This part links line, hook and tail chain inside a minnow lure. The zinc body is cast round it in a tool that parts on y = 0.

- Datum: body's tail face x = 0, nose towards +x, z up.
- Body outline, x: belly/back. 0: −2.2/2.2; 8: −2.8/4.0; 16: −4.4/6.5; 36: −6.5/7.9; 43.5: −5.1/5.9.
- Line attachment: above the back, centred at x = 34.4, where the back is at z = 8.2.
- Hook attachment: below the belly, centred at x = 37.8, where the belly is at z = −6.2.
- Both take a split ring whose two turns measure 1.12 × 0.55 mm.
- Tail attachment: centred at (−3.8, 0), for a ring measuring 0.92 × 0.45 mm.
- Load: 100 N between line and hook without lasting bend; about 1 N at the tail.
- Wet use, sometimes salt.
- 100,000 a year, placed in the tool by hand.

All three attachments can come from one length of wire, bent flat so that it lies in the tool's parting. Spring-hard 301 stainless resists both the load and the water, and a wire former bends it straight from coil.

The upper and lower loops share one straight leg at x = 36.1, which passes pull directly between them. Their other legs end in buried right-angle bends. I estimate that a loop's crown first yields at about 110 N with 0.9 mm wire, to be confirmed by a pull test. Strength goes with diameter cubed, so 0.8 mm would give only 77 N.

The loops are 2.5 mm inside and the tail eye 2.3 mm, so both turns of each ring pass and swing. The tail eye's free leg is buried for 8 mm. It slopes at 15° while the feed wire climbs at 12°, so they pass with 0.29 mm between them and the former can close the eye. Buried bends have a 1.8 mm centreline radius, twice the wire.

CAD program (CadQuery, mm):

```python
"""Wire frame."""

import cadquery as cq
from math import cos, radians, sin

WIRE = 0.9
BEND_R = 1.8  # buried bends
LOOP_R = 1.7
LOOP_X = 36.1  # the run that the line tie and the belly loop share
TIE_Z, BELLY_Z = 10.1, -8.9  # centres of the two loops
TAIL_EYE_X, TAIL_EYE_R, FLANK, FLANK_SLOPE = -3.8, 1.6, 2.2, 25  # the tail eye and its upper flank
CLIMB_SLOPE = 12
RUN_Z = 1.2  # past the leg's end the wire runs level along the middle of the body
LEG, LEG_SLOPE = 8, 15
ANCHOR, ANCHOR_Z = 1.8, -1  # the buried front end


def frame_bends():
    """The frame from its free leg on: a straight, then a bend's angle (left is positive) and radius."""
    a = radians(CLIMB_SLOPE)
    climb = (RUN_Z - BEND_R + (TAIL_EYE_R + BEND_R) * cos(a)) / sin(a)
    run_x = TAIL_EYE_X + (TAIL_EYE_R + BEND_R) * sin(a) + climb * cos(a)
    return [(LEG, -LEG_SLOPE - FLANK_SLOPE, BEND_R),
            (FLANK, 180 + FLANK_SLOPE + CLIMB_SLOPE, TAIL_EYE_R),
            (climb, -CLIMB_SLOPE, BEND_R),
            (LOOP_X - 2 * LOOP_R - BEND_R - run_x, 90, BEND_R),
            (TIE_Z - RUN_Z - BEND_R, -180, LOOP_R),
            (TIE_Z - BELLY_Z, 180, LOOP_R),
            (ANCHOR_Z - BEND_R - BELLY_Z, -90, BEND_R)]


def rotated(x, z, angle):
    a = radians(angle)
    return cq.Vector(x * cos(a) - z * sin(a), x * sin(a) + z * cos(a))


NECK = cq.Vector(TAIL_EYE_X, 0) + rotated(FLANK, TAIL_EYE_R + BEND_R, -FLANK_SLOPE)  # centre of the bend at the eye's neck
FRAME_START = (NECK + rotated(LEG, -BEND_R, LEG_SLOPE)).toTuple()[:2]
FRAME_HEADING = 180 + LEG_SLOPE


def make_wire_frame(wire=WIRE):
    path, heading = cq.Workplane("XZ").moveTo(*FRAME_START), FRAME_HEADING
    for straight, angle, radius in frame_bends():
        chord = 2 * radius * sin(radians(abs(angle) / 2))
        end = rotated(chord, 0, heading + angle / 2)
        path = path.polarLine(straight, heading).tangentArcPoint((end.x, end.y), relative=True)
        heading += angle
    path = path.polarLine(ANCHOR, heading)

    x, z = FRAME_START
    a = radians(FRAME_HEADING)
    section = cq.Plane(origin=(x, 0, z), xDir=(0, 1, 0), normal=(cos(a), 0, sin(a)))
    return cq.Workplane(section).circle(wire / 2).sweep(path)


result = make_wire_frame()
```
